On each foot of a leg exoskeleton a touchless sensor reads the ankle's angle, and this piece carries it at the right distance from its magnet. Taking the ankle axis and the outer face of the foot plate's ear as datum, the magnet's face stands 10.7 mm out, on the head of a 16 mm wide pivot screw that turns relative to the ear and can float 0.5 mm endways. The sensor is 42 × 26 × 7 mm, wants about 2 mm of air, and is fixed by two M4 screws 32 mm apart, on either side of the axis, into threads in the ear. It meets knocks but no working load; make six a year.

Height is the one size that the reading depends on. At 13 mm the sensor's face clears the magnet by 2.3 mm, and by 1.8 mm when the pivot has floated fully outward, so they never touch.

The pivot's head turns inside the piece. An 18 mm bore leaves 1 mm all round it. The outline simply repeats the sensor's, 42 × 26 mm with round ends, so no edge juts out beyond the sensor to catch a trouser hem.

Two 4.5 mm holes run right through. The same pair of long M4 screws clamps sensor, seat and ear together, and the piece needs no threads of its own.

I print it in PA12, which is tough enough for knocks and doesn't affect the magnet's field. It could be milled just as well, but it can ride along in a batch with other printed pieces.

The part in build123d (millimetres):

```python
"""Ankle sensor seat. Stands on the foot plate's outer ear, round the head of the ankle screw."""

from build123d import *

CLEAR = {3: 3.4, 4: 4.5, 5: 5.5, 6: 6.6, 8: 9, 12: 13}  # clearance holes
ANGLE_SENSOR = (42, 26, 7)
ANGLE_SCREWS = 32
ANKLE_SEAT = 13
BUSH_FLANGE = (18, 1)


def angle_screws():
    return [(k * ANGLE_SCREWS / 2, 0) for k in (-1, 1)]


def sensor_plan():
    with BuildSketch() as plan:
        SlotOverall(*ANGLE_SENSOR[:2])
        with Locations(*angle_screws()):
            Circle(CLEAR[4] / 2, mode=Mode.SUBTRACT)
    return plan.sketch


with BuildPart() as seat:
    extrude(sensor_plan(), amount=ANKLE_SEAT)
    Hole(BUSH_FLANGE[0] / 2)

result = seat.part
```
